Across the mouth of a robot vacuum, two of these keep cables and carpet fringes out of the turning roller, and each must bear about 3 N pushed up at its middle. The plastic guard has a hole for it ahead of the mouth and one behind, 42.2 mm apart. The front one is a slot that opens into the mouth, with no plastic over the wire, so a push from below lifts that end until it meets the chassis; a ledge behind the mouth holds the wire down 37.8 mm further back. The guard's upper face lies 2.4 mm above the wire's line, with 2.2 mm free above that, up to the chassis, and a screwed strip with a rubber sheet covers the rear hole from below. The roller's axis is 11.4 mm above the line, and at this place its blades have a gap 3.2 mm wide that is cut down to a radius of 10.3 mm. Dust and mop water reach it; 120,000 a year.

The gap in the blades limits the thickness. A wire of 1.2 mm leaves 1 mm on each side and 0.5 mm to the bottom of the gap. Pushed with 3 N, its front end first rises 0.5 mm, until it meets the chassis, which lifts the wire by 0.25 mm under the roller's axis. With its ends free to turn, it also bends by 0.17 mm and is stressed to 3 × 37.8 / 4 / 0.17 = 167 MPa. That leaves less than 0.1 mm to the bottom of the gap, which is within what mouldings vary, so at full push the wire may brush the blades there. Stainless 304 takes the 167 MPa even when soft, and doesn't rust in mop water.

It starts as a staple, made in two bends of 1.5 mm radius on a wire former, with unequal legs. The rear leg rises 3.9 mm above the line and needs no hook, as the strip closes its hole. The front leg is longer. Once it is through the guard it is folded over into a toe 5 mm long, 3.5 above the line, so the wire can't drop out. Both ends stay within the 2.2 mm above the guard.

CAD program (build123d, mm):

```python
"""Guard wire. Its ends are bent up through the guard. The scraper's strip traps the rear one; the front one is folded over after fitting."""

import math
from build123d import *

WIRE_D = 1.2
WIRE_ENDS = (6.8, 49)
WIRE_LEG, WIRE_BEND, WIRE_TOE, WIRE_TOE_Z = 3.9, 1.5, 5, 3.5
folded = True

length = WIRE_ENDS[1] - WIRE_ENDS[0]
toe = [(0, 0, WIRE_TOE_Z), (WIRE_TOE, 0, WIRE_TOE_Z)] if folded else [(0, 0, WIRE_TOE_Z + WIRE_TOE - (2 - math.pi / 2) * WIRE_BEND)]
with BuildPart() as wire:
    with BuildLine() as path:
        FilletPolyline((0, length, WIRE_LEG), (0, length, 0), (0, 0, 0), *toe, radius=WIRE_BEND)
    with BuildSketch(Plane((0, length, WIRE_LEG))):
        Circle(WIRE_D / 2)
    sweep(path=path.line, is_frenet=False)

result = wire.part
```
